Removable body of a model buggy: it gives the car its looks and keeps grit off the electrics. In mm: x rearward from the front axle, y from the middle, z above ground.

- Rests on two 4 mm posts: shoulders at x 7, z 34.2 and x 143, z 46.7; the front post leans back 20 degrees, the rear one is upright; a wire clip through each post holds it down
- Front shock tower arches over it at x 17 to 20: legs 21 apart up to z 36, then slanting in to an underside 10 wide at z 41
- Side guards reach y ±37.8 at x 98
- Servo coupling to z 37.5 at x 27 to 34; plugs to z 35; pack to z 30
- Gear cover and the motor plate behind it: radius 16.9 about x 161.5, z 39.5, from y 7 to 18
- Rear shocks, 12 mm thick, at x 174: from y 22, z 65 down to y 41, z 21
- Comes off by hand for every battery change; survives roll-overs
- 30,000 a year

It has to be light, flex in a roll-over and bend each time it comes off, so it is one skin of 0.8 mm polycarbonate, vacuum formed.

The nose is a tongue, 16.4 mm wide, that slides between the tower's legs and under its arch before it drops over the front post. At 17.2 mm its edges would touch the arch's slanting corners at x 18.6, with no clearance at all; 16.4 mm leaves about 0.4 mm. Behind it the body widens to pass outside the guards. The tail is routed narrower, to 21.5 mm from the middle at the rear shocks.

A thin sheet is stiff only where it is folded, so creases run the whole length behind the tongue. The tongue is flat across as far back as x 13.5, and does the bending. The cab's sides lean 16 degrees, which gives them ample draft, and the windows are recesses just 0.5 mm deep, so they don't lock in the mould.

One blister, 18 mm in radius, covers the gear cover with about 0.3 mm to spare, which keeps the rest of the tail low.

The post holes are 4.8 mm, loose enough to find by hand. The front post, which leans, takes up 4.6 mm of that fore and aft, so its hole can't be made smaller. They are drilled after the edges are routed.

CAD program (FreeCAD, mm):

```python
"""Shell."""

import FreeCAD as App
import Part
from FreeCAD import Vector
from math import cos, radians, sin, tan

X = Vector(1, 0, 0)
Y = Vector(0, 1, 0)
FLOOR = 14
PLATE_T = 1.5
DECK = FLOOR + PLATE_T
DIFF_X = 183
DIFF_H = 28.5
TOP = (-21.5, 11)
SKIN = 0.8
NOSE_Z = 35
DECK_Z = 47.5
F_POST_X = 7
R_POST_X = 143
CAB_Y, CAB_Z, CAB_LEAN = 16.5, 55.6, 16


def cab(z):
    """A point (y, z) on the cab's flat side."""
    return CAB_Y + (CAB_Z - z) * tan(radians(CAB_LEAN)), z


SHELL_ROWS = [
    (-12.5, 29.8, (2, 29.8), (5, 29.8), (8, 29.8), (11, 29.8), (13, 29.6), (15, 29.2), (17, 28.4), (19.5, 26), 21),
    (3.5, NOSE_Z, (2, NOSE_Z), (5, NOSE_Z), (8, NOSE_Z), (11, NOSE_Z), (13, 34.8), (15, 34.4), (17, 33.6), (19.5, 31), 21),
    (13.5, NOSE_Z, (2, NOSE_Z), (5, NOSE_Z), (8, NOSE_Z), (11, NOSE_Z), (13, 34.8), (15, 34.4), (17, 33.6), (19.5, 31), 21),
    (22, 38.8, (2, 38.6), (9, 38), (11, 40.3), (12.5, 40.8), (13.9, 40.8), (15.3, 40.5), (17, 39.7), (20, 37), 21.6),
    (36, 40.2, (2, 40), (9.5, 39.6), (12, 41), (14.5, 41.2), (16.5, 41), (18.3, 40.6), (20, 40), (24.2, 37), 25.8),
    (50.5, 42.6, (2, 42.4), (12.5, 41.6), (15, 43), cab(42.8), cab(41.2), (22.5, 40.7), (24.3, 40.1), (28.5, 36.9), 30.2),
    (67, 55.4, (2, 55.2), (12, 54.3), (14, 56), cab(55.4), cab(40.5), (24.5, 39.7), (27.5, 39.1), (32.4, 35.6), 34.2),
    (82, 56, (2, 55.8), (12, 54.7), (14, 56.3), cab(55.7), cab(39.8), (26, 38.4), (30.5, 38.1), (35.6, 34), 37.2),
    (90, 56, (2, 55.8), (12, 54.7), (14, 56.3), cab(55.7), cab(39.4), (25, 35.2), (31.3, 36.5), (37.1, 33.1), 38.6),
    (98, 56, (2, 55.8), (12, 54.7), (14, 56.3), cab(55.7), cab(39.1), (24.5, 34.8), (32, 34.7), (38.4, 27.1), 39.5),
    (117, 55.4, (2, 55.2), (12, 54.1), (14, 56), cab(55.4), cab(39.6), (24.3, 36), (29.2, 38.6), (37, 30.8), 38.4),
    (124.5, 52.5, (2, 52.3), (12.5, 51.4), (14.7, 52.3), cab(51.7), cab(42.4), (24, 41.4), (28, 40.4), (36.3, 32.4), 37.9),
    (133.5, DECK_Z, (2, DECK_Z), (14, DECK_Z), (16, 48.3), (18, 48), (21, 46), (24, 44.4), (26.8, 42.4), (35.6, 34.3), 37.3),
    (156, DECK_Z, (2, DECK_Z), (7.5, DECK_Z), (11, 51.1), (15, 50.9), (18.5, 50.1), (21.5, 48.9), (24, 47.3), (33.2, 38.8), 35.6),
    (166, 48, (1.6, 48.2), (3.4, 49.8), (6, 52), (11, 52), (15, 51.6), (18, 50.7), (20.8, 49.5), (29.6, 37.3), 33.6),
    (172, 52.6, (2, 52.6), (4, 52.6), (6, 52.6), (9, 52.6), (12, 52.6), (14.5, 52.4), (17, 51.6), (24.5, 37.8), 30),
    (181, 54, (2, 54), (4, 54), (6, 54), (8, 54), (10, 54), (11.7, 53.9), (13.5, 53.6), (19.5, 40), 25)]
SHELL_TRIM = [(-11, 3.5), (3.5, 8.2), (25.2, 8.2), (25.2, 17), (21.5, 21), (21.5, 45), (153.6, 45), (153.6, 34.2), (163.5, 28), (174.5, 21.5), (179, 15)]  # at y 8.2 the tongue clears the tower's arch
WINDOWS = [[(54, 41.9), (68.5, 52.4), (109.2, 52), (104.6, 40.2)], [(113.7, 52), (122.3, 47.6), (118, 41.2), (108.6, 40.5)]]
TRIM_R = 3.2  # corners left by the router
POST_HOLE = 4.8
BLISTER_Y, BLISTER_R, NOSE_BUMP = (5.5, 19.7), 18, (30, 5.2, 38.3)  # the blister is a drum over the gear cover


def both(half):
    """A half outline (a, b) with its mirror image (a, -b)."""
    return [*half, *[(a, -b) for a, b in reversed(half) if b]]


def prism(points, direction):
    """The closed outline through points, extruded."""
    return Part.Face(Part.makePolygon([*points, points[0]])).extrude(direction)


def shell_section(row, inset):
    x, spine, *creases, hem = row
    points = [Vector(x, y, z) for y, z in [(hem + 0.3, DECK - 4), *creases[::-1], (0, spine)]]
    points += [Vector(q.x, -q.y, q.z) for q in points[-2::-1]]
    ways = [(b - a).normalize() for a, b in zip(points, points[1:])]
    normals = [X.cross(w) for w in [ways[0], *ways, ways[-1]]]
    points = [q + (a + b) * (inset / (1 + a.dot(b))) for q, a, b in zip(points, normals, normals[1:])]
    del points[len(points) // 2]
    ways = [(b - a).normalize() * min(0.6, (b - a).Length / 3) for a, b in zip(points, points[1:])]
    edges = []
    start = points[0]
    for q, a, b in zip(points[1:], ways, ways[1:]):
        blend = Part.BezierCurve()
        blend.setPoles([q - a, q, q + b])
        edges += [Part.makeLine(start, q - a), blend.toShape()]
        start = q + b
    edges += [Part.makeLine(start, points[-1]), Part.makeLine(points[-1], points[0])]
    return Part.Wire(edges)


def rounded_outline(corners, inset, radius):
    """The closed outline through corners, moved in by inset, then rounded."""
    arcs = []
    for before, corner, after in zip(corners[-1:] + corners[:-1], corners, corners[1:] + corners[:1]):
        a, b = (before - corner).normalize(), (after - corner).normalize()
        half = a.getAngle(b) / 2
        middle = (a + b).normalize()
        q = corner + middle * (inset / sin(half))
        reach = radius / tan(half)
        arcs.append((q + a * reach, q + middle * (radius / sin(half) - radius), q + b * reach))
    edges = []
    for arc, following in zip(arcs, arcs[1:] + arcs[:1]):
        edges += [Part.Arc(*arc).toShape(), Part.makeLine(arc[2], following[0])]
    return Part.Wire(edges)


def window_recess(window, inset):
    """A window's recess in the cab side, its walls sloping in at 60 degrees."""
    inward = Vector(0, -cos(radians(CAB_LEAN)), -sin(radians(CAB_LEAN)))
    corners = [Vector(x, *cab(z)) + inward * (inset - 0.05) for x, z in window[::-1]]
    slope = 0.55 * tan(radians(60))
    pane = rounded_outline(corners, 0, 1.3)
    bottom = rounded_outline([q + inward * 0.55 for q in corners], slope, 1.3 - slope)
    return Part.makeLoft([pane, bottom], True, True)


def shell_form(inset):
    """The solid shape of the shell, inset from its outside."""
    body = Part.makeLoft([shell_section(row, inset) for row in SHELL_ROWS], True, True)
    for window in WINDOWS:
        recess = window_recess(window, inset)
        body = body.cut(recess).cut(recess.mirror(Vector(0, 0, 0), Y))

    y0, y1 = BLISTER_Y[0] + inset, BLISTER_Y[1] - inset
    sides = prism(
        [Vector(0, y, z) for y, z in [(y0, 58), (y0 - 2, 20), (y1 + 2, 20), (y1, 58)]],
        X * 200,
    )
    drum = Part.makeCylinder(BLISTER_R - inset, 30)
    # the drum's seam faces the tail, clear of the blister's visible top
    drum.Placement = App.Placement(Vector(DIFF_X + TOP[0], 0, DIFF_H + TOP[1]), App.Rotation(X, -90))
    blister = drum.common(sides)
    rims = [e for e in blister.Edges if not isinstance(e.Curve, (Part.Line, Part.LineSegment))]
    blister = blister.makeFillet(1.7 - inset, rims)
    bump = Part.makeSphere(4.8 - inset, Vector(*NOSE_BUMP))
    return body.fuse(blister).fuse(bump)


trim = prism([Vector(x, y, DECK) for x, y in both(SHELL_TRIM)], Vector(0, 0, 50))
uprights = [e for e in trim.Edges if abs(e.tangentAt(e.FirstParameter).z) > 0.99]
trim = trim.makeFillet(TRIM_R, uprights)
for x in (F_POST_X, R_POST_X):
    trim = trim.cut(Part.makeCylinder(POST_HOLE / 2, 50, Vector(x, 0, DECK)))

result = shell_form(0).common(trim).cut(shell_form(SKIN)).removeSplitter()
Part.show(result)
```
